- Holds the wing section in shape near the tip of a drone's wing, ahead of the aileron.
- Datum: axis of the wing's spar tube, 9.7 mm above the chord line at 30% of the chord.
- Section here: 240 mm chord, 13% thick, 4% camber, with 1 mm plastic skins above and below.
- Spar: 22 mm carbon tube. The skins change length with temperature and it doesn't, so it must be free to slide.
- Nose: a reinforcing tape covers the first 8.4 mm behind the leading edge.
- Rear: an upright web, 1.5 mm thick, its middle 98 mm aft.
- Foam is poured on both sides, round the spar, which is waxed first.
- Load: 38 N of lift from its share of the wing at 4 g.
- Damp, -10 to 45 °C.
- 40 a year.

With only 38 N to pass on, and foam on both faces to keep it upright, this can be a thin flat plate. I rout it from 1.5 mm phenolic laminate, which bonds well and needs no tooling for 40 a year. A laser would char the edges, and the skins are glued to these; sanding the char off would widen the glue line.

The outline runs 1.1 mm under the outer surface: the skin plus a 0.1 mm glue line. It starts 61 mm ahead of the spar, just behind the nose tape, and ends 97 mm aft, a glue line short of the web.

The spar's hole is 22.2 mm, so the tube can slide; its wax keeps the foam from gripping it. It leaves about 3 mm of plate above and 4 mm below, enough to stay one piece for handling and bonding. Two slots, about 34 and 53 mm long and 13 mm high, take weight out of the middle, where the plate does least.

The part in CadQuery (millimetres):

```python
"""Outer wing rib, drawn flat: x runs aft along the chord, y up. The origin is on the chord line, 9.7 mm below the spar's axis."""

import math
import cadquery as cq

BOND = 0.1  # glue line on a face
NOSE_TAPE = (0.035, 0.3)
PYLON_X = 400
HEAD_HALF = 24
SKIN, RIB_T, TRAILING = 1, 1.5, 0.7  # TRAILING: half the trailing edge's thickness
OUTER = (PYLON_X + HEAD_HALF, 1500, 290, 230, 0.13, 0.04)  # x0, x1, root, tip, thick, camber
SPAR_Z = 9.7
SPAR_D = 22
OUTER_RIBS = (566, 980, 1320)
HINGE = 0.75


def spread(a, b, count):
    return [a + (b - a) * k / (count - 1) for k in range(count)]


def chord(panel, x):
    x0, x1, root, tip = panel[:4]
    return root + (tip - root) * (x - x0) / (x1 - x0)


def foil_point(panel, x, u, side, depth=0):
    """At the share u of the chord, on the upper (1) or lower (-1) side or the mean line (0), depth under the skin."""
    thick, camber = panel[4:]

    def skin(s):
        t, c = s * s, chord(panel, x)
        half = 5 * thick * c * (0.2969 * s - 0.126 * t - 0.3516 * t ** 2 + 0.2843 * t ** 3 - 0.1036 * t ** 4) + TRAILING * t
        mean = camber * c * (1 - ((t - 0.4) / (0.4 if t < 0.4 else 0.6)) ** 2)
        return cq.Vector((t - 0.3) * c, mean + side * half, 0)
    s = math.sqrt(u)
    return skin(s) + (skin(s + 1e-4) - skin(s - 1e-4)).normalized().cross(cq.Vector(0, 0, side * depth)) if depth else skin(s)


def foil(panel, x, depth=0, u1=1):
    """The closed outline, on a workplane at the rib's lower face."""
    spots = spread(0, math.sqrt(u1), 19)
    upper, lower = ([foil_point(panel, x, s * s, side, depth).toTuple()[:2] for s in spots] for side in (1, -1))
    return (
        cq.Workplane("XY", origin=(0, 0, -RIB_T / 2))
        .spline(upper, parameters=spots)
        .lineTo(*lower[-1])
        .spline(lower[::-1], parameters=[spots[-1] - s for s in reversed(spots)])
        .close()
    )


def hinge_point(panel, x):
    return foil_point(panel, x, HINGE, 0)


def nose_radius(panel, x):
    return foil_point(panel, x, HINGE, 1).y - hinge_point(panel, x).y - SKIN - 0.6


def web_y(panel, x):
    """The middle of the web that closes the panel ahead of its control surface."""
    return hinge_point(panel, x).x - nose_radius(panel, x) - 3


panel = OUTER
x = OUTER_RIBS[2]

c, thick = chord(panel, x), panel[4]
front = (NOSE_TAPE[0] + 0.01 - 0.3) * c
back = web_y(panel, x) - RIB_T / 2 - BOND

plate = foil(panel, x, SKIN + BOND, 0.94).moveTo(0, SPAR_Z).circle(SPAR_D / 2 + BOND)
for u, length in ((0.15, 0.14), (0.48, 0.22)):
    middle = foil_point(panel, x, u, 0)
    plate = plate.moveTo(middle.x, middle.y).slot2D(length * c, 0.42 * thick * c)
plate = plate.extrude(RIB_T)

# square ends, behind the nose and ahead of the web
plate = plate.intersect(
    cq.Workplane("XY", origin=(front, 0, 0)).box(back - front, 80, 2 * RIB_T, centered=(False, True, True))
)

result = plate
```
